Students fix their own equipment along both sides of a rover, with M4 slot nuts 4 mm thick made for a 6 mm slot. This part gives them that slot, open upward, and lies on a flat 2 mm metal wing. From its middle, the wing offers M3 threads at -21.2 and +47 mm. End stops sit against it at 71.5 mm either way, each with a tongue 5.8 mm wide that enters the slot's mouth by 2 mm. Nuts must slide the whole length without meeting a screw. Equipment weighs up to 0.5 kg a side, so 5 N; use is dry; 4,000 are needed a year.

The shape is the same all along, and 4,000 pieces of 143 mm make 572 m a year, so I extrude it in 6063-T6, saw it and drill two holes. Anodising protects the slot from wear.

The section is 20 x 10 mm. The slot's mouth is 6.2 mm wide under lips 1.6 mm thick, far more than 5 N asks, and opens into a chamber 12 mm wide.

The height comes from sliding nuts over screws. An M3 button head on the 2.4 mm floor reaches 4.05 mm. The lips' undersides are at 8.4, so a 4 mm nut hanging from them comes down to 4.4 and passes with 0.35 mm to spare. That holds only for a nut that is held up: the slot opens upward, so a loose one sinks towards the slopes below the chamber, which are 7.1 mm apart at the height of the heads, and a nut with a narrower underside can meet a screw. Students must therefore put the M4 screw in the nut first and lift the nut against the lips by it while they slide it. Three turns are enough, 2.1 mm deep: a screw that sticks out under the nut by more than 0.35 mm would itself meet the heads.

Below the chamber the slot narrows to 6.8 mm, just wider than the screw heads. That leaves room for a hollow on each side, with walls of 1.1 mm at the outside and the bottom, which saves metal.

The part in FreeCAD (millimetres):

```python
"""Side rail."""

import FreeCAD as App
import Part
from FreeCAD import Vector

M3_CLEAR = 3.4
RAIL_LENGTH = 143
RAIL_WIDE = 20
RAIL_HIGH = 10
RAIL_SCREWS_X, RAIL_FLOOR = (-21.2, 47), 2.4  # slot nuts 4 thick slide over the button heads on the slot's floor
RAIL_SLOT = [(0, RAIL_FLOOR - 0.5), (1, RAIL_FLOOR), (3.4, RAIL_FLOOR), (3.4, 3.9), (6, 6.4), (6, 8.4), (3.1, 8.4), (3.1, 9.5), (3.6, RAIL_HIGH)]
RAIL_VOID = [(4.5, 1.1), (8.9, 1.1), (8.9, 5.9), (7.1, 5.9), (4.5, 3.4)]


def either(points):
    """A half outline, closed by its mirror image in the second axis."""
    return [*points, *[(-a, b) for a, b in reversed(points) if a]]


def outline(points):
    """A closed outline as a face."""
    corners = [Vector(-RAIL_LENGTH / 2, y, z) for y, z in points]
    return Part.Face(Part.makePolygon([*corners, corners[0]]))


def rail_bar():
    half = RAIL_WIDE / 2
    along = Vector(RAIL_LENGTH, 0, 0)
    bar = outline(either([*RAIL_SLOT, (half - 0.5, RAIL_HIGH), (half, RAIL_HIGH - 0.5), (half, 0.5), (half - 0.5, 0)])).extrude(along)
    for side in (1, -1):
        bar = bar.cut(outline([(side * y, z) for y, z in RAIL_VOID]).extrude(along))
    return bar


rail = rail_bar()
for x in RAIL_SCREWS_X:
    rail = rail.cut(Part.makeCylinder(M3_CLEAR / 2, RAIL_HIGH + 2, Vector(x, 0, -1)))

result = rail
Part.show(result)
```
